- Covers the upright part of a platinum electrode wire, so that current enters the buffer only from the level part below.
- The wire is 0.3 in diameter. Its straight upright run measures 62.3 between the starts of two bends.
- Measured from the wire's axis, a plastic wall lies 1.0 away on one side and a crossbar 0.9 away on another.
- It goes on over the straight wire before the second bend is made by hand.
- Surroundings: salt buffer at 4 to 50 °C, gas bubbles, up to 200 V DC; washed with detergent.
- One per tank, 5,000 a year.

This is a plain length of tube, so it is cut from stock PTFE tubing and needs no tool of its own. PTFE insulates, is untouched by buffer or detergent, and slides easily over soft wire.

The 0.4 mm bore leaves 0.05 mm all round the wire. It threads on by hand, and the thin film of buffer that creeps in carries very little current. The outside is 1 mm, which gives a 0.3 mm wall and stays 0.4 mm clear of the crossbar.

The length is 62 mm against a straight run of 62.3 mm. The sleeve covers nearly all of the upright wire without riding onto a bend, and the bends keep it in place with no other fixing.

The model, in build123d:

```python
"""Cathode sleeve."""

from build123d import *

SLEEVE_D, SLEEVE_BORE = 1, 0.4
CATHODE_SLEEVE = 62
outside = SLEEVE_D
bore = SLEEVE_BORE
length = CATHODE_SLEEVE

with BuildPart() as piece:
    with BuildSketch():
        Circle(outside / 2)
        Circle(bore / 2, mode=Mode.SUBTRACT)
    extrude(amount=length)

result = piece.part
```
